We need a plate between a table-top robot arm and its pedestal, 200 a year.

Take the plate's axis as datum, with angles from one pedestal screw. The pedestal's top is 200 mm square. It has four M8 threads on a 114 mm circle at 0, 90, 180 and 270°, and two 6 mm pins, one a diamond pin, on the same circle at 45° and 215°. They stand up 7 mm.

The arm's foot is 125 mm across and open inside a 96 mm circle. Seven M5 screws on a 110 mm circle, every 45° from 22.5° but not at 202.5°, reach 9 mm below it. Two 5 mm dowels on that circle, at 135° and 325°, are pressed 8 mm into the plate; the foot has a round hole for the first and a radial slot for the second. Leads hang up to 15 mm below the foot within an 80 mm circle.

The arm can tip the plate with 107 N·m. It is taken off and refitted often, and must return to its place.

The pedestal's screws lie partly under the foot, so the plate goes down first and their heads must disappear. Each M8 hole has a 14 mm counterbore, 9 deep.

I turn a 168 mm disc from 6061-T6, then drill it. It stays inside the 200 mm top and leaves 20 mm outside the counterbores. It is 25 mm thick because the leads need a pocket: 90 mm across and 20 deep, over a 5 mm floor.

At 107 N·m the most loaded M5 sees about 4 × 107 / (7 × 0.11) = 556 N, which 9 mm of thread in aluminium carries easily. The threads are cut 10.5 deep so the screws never bottom.

The dowel holes are reamed 8 deep, on top for the foot and underneath for the pedestal. Both lower holes can be plain and round, because the diamond pin takes up the error in spacing. Eight M3 threads on a 131 mm circle are spare.

The part in build123d (millimetres):

```python
"""Adapter plate."""

import functools
import math
from build123d import *

THREADS = {2.5: (0.45, 2.05), 3: (0.5, 2.5), 5: (0.8, 4.2), 6: (1, 5)}  # pitch, tap drill
CLEAR = {2.5: 2.9, 3: 3.4, 5: 5.5, 8: 9}
PLATE_D = 168
PLATE_T = 25
STAND_PCD, STAND_BORE, STAND_DEEP = 114, 14, 9  # four M8 into the pedestal
STAND_PIN, STAND_PIN_L, STAND_PINS = 6, 8, (45, 215)  # two holes under the plate for the pedestal's pins, one of them a diamond pin
PLATE_POCKET, PLATE_POCKET_L = 90, 20  # under the foot, for the slack of the leads
SPARE_PCD, SPARE_TURN, SPARE_THREAD = 131, 34, 8
FOOT_PCD = 110
FOOT_N = 8
FOOT_THREAD = 10.5
FOOT_PIN = 5
FOOT_PIN_L = 16
FOOT_PINS = (135, -35)
WINDOW_TURN = -157.5
DOWN = (Align.CENTER, Align.CENTER, Align.MAX)
FLIP = Rot(180, 0, 0)


def polar(diameter, angles):
    return [(diameter / 2 * math.cos(math.radians(a)), diameter / 2 * math.sin(math.radians(a))) for a in angles]


def circle_of(diameter, count, start=None):
    """A bolt circle. Without a start angle it straddles the x axis."""
    return polar(diameter, [(180 / count if start is None else start) + 360 / count * k for k in range(count)])


def chamfered(corners):
    """A section from corners (diameter, z) or (diameter, z, chamfer), as points (radius, z)."""
    points, out = [(c[0] / 2, c[1]) for c in corners], []
    for k, corner in enumerate(corners):
        here = points[k]
        if len(corner) < 3:
            out.append(here)
            continue
        for other in (points[k - 1], points[(k + 1) % len(points)]):
            share = corner[2] / math.dist(here, other)
            out.append((here[0] + (other[0] - here[0]) * share, here[1] + (other[1] - here[1]) * share))
    return out


def turned(corners):
    with BuildPart() as part:
        with BuildSketch(Plane.XZ):
            with BuildLine():
                Polyline(*chamfered(corners), close=True)
            make_face()
        revolve(axis=Axis.Z)
    return part.part


def drilled_depth(d, thread):
    return thread + 3 * THREADS[d][0]


@functools.cache
def tapped(d, thread):
    """A blind tapped hole, from z = 0 down."""
    core, deep = THREADS[d][1], drilled_depth(d, thread)
    return turned([(0, 0), (d, 0), (d, -thread), (core, -thread), (core, -deep), (0, -deep)])


@functools.cache
def reamed(d, depth):
    """A blind dowel hole, from z = 0 down."""
    return turned([(0, 0), (d, 0), (d, -depth), (d - 0.2, -depth), (d - 0.2, -depth - 0.6), (0, -depth - 0.6)])


def foot_screws():
    return circle_of(FOOT_PCD, FOOT_N, WINDOW_TURN)[1:]


def plate_section():
    return [(0, PLATE_T), (PLATE_D, PLATE_T, 0.8), (PLATE_D, 0, 0.8), (0, 0)]


with BuildPart() as plate:
    add(turned(plate_section()))
    with Locations((0, 0, PLATE_T)):
        with Locations(*circle_of(STAND_PCD, 4, 0)):
            CounterBoreHole(CLEAR[8] / 2, STAND_BORE / 2, STAND_DEEP)
        with Locations(*foot_screws()):
            add(tapped(5, FOOT_THREAD), mode=Mode.SUBTRACT)
        with Locations(*circle_of(SPARE_PCD, 8, SPARE_TURN)):
            add(tapped(3, SPARE_THREAD), mode=Mode.SUBTRACT)
        with Locations(*polar(FOOT_PCD, FOOT_PINS)):
            add(reamed(FOOT_PIN, FOOT_PIN_L / 2), mode=Mode.SUBTRACT)
        Cylinder(PLATE_POCKET / 2, PLATE_POCKET_L, align=DOWN, mode=Mode.SUBTRACT)
    with Locations(*[Pos(x, y) * FLIP for x, y in polar(STAND_PCD, STAND_PINS)]):
        add(reamed(STAND_PIN, STAND_PIN_L), mode=Mode.SUBTRACT)

result = plate.part
```
